A shift fork in the knee of a milling machine slides on a fixed rod and selects which axis is fed. Please design the rod.

All depths are from the knee's front face. The front wall has a 22 mm hole from 6 mm deep to its inner face at 20; a plug closes the recess before it. A partition has a 16 mm blind hole from 158 to 173. The rod goes in from the front, through the fork, and must then stay put.

The fork's hub is 24 mm long with a 16 mm bore. Its middle stands at 37, 67 or 97 for the three feeds, with a neutral half way between neighbours. A ball plunger in the middle of the hub, with a 4.5 mm ball, should hold it in all five places. Travel must end at 37 and 97, against a push of up to 300 N.

Everything runs in oil, and the space can be reached from the side. Annual quantity: 200.

The rod has to pass through the fork, so it can have a fixed shoulder at one end only. That is its head, 22.05 mm thick, which is pressed into the front wall and needs no other fixing. It reaches 5 mm into the room, to a depth of 25, where the fork's hub stops at the first feed. The other stop is a 4 mm cross pin at a depth of 111, put in from the side once the fork is on. Its hole is all that the rod needs for it. At 300 N the pin's two sections shear with 300 / (2 x 12.6) = 12 MPa.

The head's inner edge goes into the wall first. Left sharp, it would shave the 22 mm hole, which is 0.05 mm smaller than the head; a 0.5 mm chamfer brings the edge down to 21.05 mm and leads it in.

The rest is 15.95 mm thick. It slides in the fork, and its end rests 14 mm deep in the partition.

Five vee grooves, 15 mm apart, hold the ball in the three feeds and two neutrals. They run all round, so only the pin's hole must be lined up when the rod is pressed in, and they are turned in the same holding as the rest. C45 bar is strong enough for this.

The model, in CadQuery:

```python
"""Feed rod. Notched for the three feeds and the two neutrals between them; its head and a cross pin stop the fork.

z = 0 is the knee's front face, and z points out of it: a depth of 25 is z = -25.
"""

import math
import cadquery as cq


def polar(radius, angle):
    return radius * math.cos(math.radians(angle)), radius * math.sin(math.radians(angle))


RUN = 0.05
DRIVE_FIT = 0.05
DETENT_ROOT = 6.65
KNEE_FRONT = -760
KNEE_WALL = 20
FEED_WIDE = 14
SELECT_STEP = 30
SELECT_DEPTH = -87
FEED_LEVER_Y = KNEE_FRONT - SELECT_DEPTH - FEED_WIDE - 6
FEED_ROD_PIN = cq.Plane.named("YZ", origin=(0, 0, -111))


def turned(points):
    """A profile (radius, z) revolved about the Z axis."""
    return cq.Workplane("XZ").polyline(points).close().revolve(360, (0, 0, 0), (0, 1, 0))


def detent_notches(bar, places):
    """Vees of 120 degrees round a fork rod."""
    vee = turned([(DETENT_ROOT, 0), *[(DETENT_ROOT + u, v) for u, v in (polar(4, -60), polar(4, 60))]])
    for z in places:
        bar = bar.cut(vee.translate((0, 0, z)))
    return bar


shaft, head, edge = (16 - RUN) / 2, (22 + DRIVE_FIT) / 2, 0.5

bar = turned([
    (0, -172),
    (shaft - edge, -172),
    (shaft, -172 + edge),
    (shaft, -KNEE_WALL - 5),
    (head - edge, -KNEE_WALL - 5),
    (head, -KNEE_WALL - 5 + edge),  # leads the head into the wall
    (head, -6 - edge),
    (head - edge, -6),
    (0, -6),
])
bar = detent_notches(bar, [KNEE_FRONT - FEED_LEVER_Y + k * SELECT_STEP / 2 for k in range(-2, 3)])
bar = bar.cut(cq.Workplane(FEED_ROD_PIN).circle(4 / 2).extrude(9, both=True))

result = bar
```
